Please design the bottom plate of a spraying drone's body, 120 a year, at low cost. It hangs 38 mm under the main plate and carries about 1 kg of pumps and fittings in pesticide drift.

Datum: plate centre, x across, y along.
- Two tanks pass through, 224 (x) × 144 with 20 mm corner chamfers, centred at y ±220. Leave at least 4 mm all round.
- A 10 mm hose comes up through the plate at (0, ±136), bending to −x at the rear (+y) and +x at the front.
- M4: (±150, ±330), (±153, ±235), (±152, ±30), (±28, ±362).
- M6: (0, ±362). Aerial necks, 6.35 mm: (−70, ±50).
- M3: (±132, ±76), (±154, ±76), (±12, ±10), (±12, ±84), (±93, ±63), (±93, ±81), (93, 113), (93, 131), (−93, −113), (−93, −131).
- Add spare M3 holes near the corners.

The landing legs limit x to ±180.

The load is small and spread over many screws, so a flat plate is enough. I rout it from 3 mm phenolic laminate: cheap sheet that does not corrode, with every hole and opening cut in one setting.

The outline is 330 × 776 mm. The sides stand 12 mm outside the outermost M4 holes, and each end narrows to a lug around the M6 screw at y ±362. The tank openings are 232 × 152 mm with cut corners, which gives the 4 mm asked for and leaves strips 49 mm wide beside them.

Each opening has a notch in its inner edge, 38 wide and 18 deep. It is set 11 mm towards the side where the hose turns, so the bend does not rub.

Clearance holes are 3.4, 4.5 and 6.6 mm; the last also passes the aerial necks. Twelve spare M3 holes, three in each corner, take accessories.

The model, in build123d:

```python
"""Lower plate."""

from build123d import *

PLATE = 3
LOWER_BAY = 38
Z_LOWER = 406  # this plate's underside, above the ground
Z_MIDDLE = Z_LOWER + PLATE + LOWER_BAY
Z_FLOOR = Z_LOWER + PLATE
Z_BAY = Z_MIDDLE + PLATE
CLEAR = {3: 3.4, 4: 4.5, 6: 6.6}
BODY_HALF = 165
PLATE_END = [(BODY_HALF, 345, 20), (72, 345, 15), (26, 388, 20)]  # corners as (x, y, radius)
TANK_Y = 220
TANK_OPENING = [(116, 55.5, 6), (95.5, 76, 6)]
SHORT_SPACERS = [(150, 330), (153, 235), (152, 30)]
HOSE_NOTCH = (-11, 38, 18)  # in the inner edge of each tank opening: middle in x, width, depth
SPARE_HOLES = [(61, 305), (61, 333), (154, 297)]  # M3 for accessories, in each corner of the lower plate
PAD_T = 4
Z_TANK = Z_BAY + PAD_T
LOCK_Y = 142
POST_EARS = 28
RAIL_X = 143
HANGER_Y = 76
HANGER_SCREWS = 11
AERIAL_AT = [(-70, -50), (-70, 50)]
PUMP_Y = 18
FITTING_X = 93
FITTING_Y = 72
MANIFOLD_Y = 122
FITTING_FEET = 9
PUMP_FEET = [(x, y) for x in (-12, 12) for y in (-8, 66)]


def corners(x, y):
    return [(x, y), (-x, y), (-x, -y), (x, -y)]


def spot(place, *point):
    return tuple((place * Pos(*point)).position)


def plan(places, points):
    return [spot(place, x, y, 0)[:2] for place in places for x, y in points]


HALF_TURNS = [Rot(0, 0, 0), Rot(0, 0, 180)]
TANKS = [turn * Pos(0, TANK_Y, Z_TANK) for turn in HALF_TURNS]
HANGERS = [Pos(x, y, Z_LOWER) for x, y in corners(RAIL_X, HANGER_Y)]
CIRCUITS = [turn * Pos(0, 0, Z_FLOOR) for turn in HALF_TURNS]
PUMPS, STRAINERS, METERS, MANIFOLDS = ([circuit * Pos(*point) for circuit in CIRCUITS] for point in ((0, PUMP_Y), (-FITTING_X, FITTING_Y), (FITTING_X, FITTING_Y), (FITTING_X, MANIFOLD_Y)))
SHORT_HOLES = [p for x, y in SHORT_SPACERS for p in corners(x, y)]
LOCK_HOLES = plan(TANKS, [(0, LOCK_Y)])
POST_HOLES = plan(TANKS, [(-POST_EARS, LOCK_Y), (POST_EARS, LOCK_Y)])
HANGER_HOLES = plan(HANGERS, [(-HANGER_SCREWS, 0), (HANGER_SCREWS, 0)])
FITTING_HOLES = plan(STRAINERS + METERS + MANIFOLDS, [(0, -FITTING_FEET), (0, FITTING_FEET)])
PUMP_HOLES = plan(PUMPS, PUMP_FEET)
LOWER_DRILLING = {CLEAR[3]: HANGER_HOLES + FITTING_HOLES + PUMP_HOLES + [p for x, y in SPARE_HOLES for p in corners(x, y)], CLEAR[4]: SHORT_HOLES + POST_HOLES, CLEAR[6]: LOCK_HOLES + AERIAL_AT}


def outline(points):
    """A closed outline through (x, y) or (x, y, corner radius)."""
    with BuildSketch() as shape:
        Polygon(*[p[:2] for p in points], align=None)
        for x, y, *radius in points:
            if radius:
                fillet(shape.vertices().sort_by_distance((x, y, 0))[0], radius[0])
    return shape.sketch


def both_sides(half):
    return [*half, *[(-x, *rest) for x, *rest in half[::-1]]]


def all_round(quarter):
    return both_sides([(x, -y, *rest) for x, y, *rest in quarter[::-1]] + list(quarter))


def drilled(pattern):
    for diameter, points in pattern.items():
        with Locations(*points):
            Hole(diameter / 2)


def tank_openings():
    with BuildSketch() as shape:
        with Locations((0, TANK_Y), (0, -TANK_Y)):
            add(outline(all_round(TANK_OPENING)))
    return shape.sketch


def lower_plate_shape():
    with BuildSketch() as shape:
        add(outline(all_round(PLATE_END)))
        add(tank_openings(), mode=Mode.SUBTRACT)
        with Locations(*plan(TANKS, [(HOSE_NOTCH[0], -TANK_OPENING[1][1])])):
            RectangleRounded(HOSE_NOTCH[1], 2 * HOSE_NOTCH[2], 6, mode=Mode.SUBTRACT)
    return shape.sketch


shape = lower_plate_shape()
thickness = PLATE
pattern = LOWER_DRILLING

with BuildPart() as part:
    extrude(shape, thickness)
    drilled(pattern)

result = part.part
```
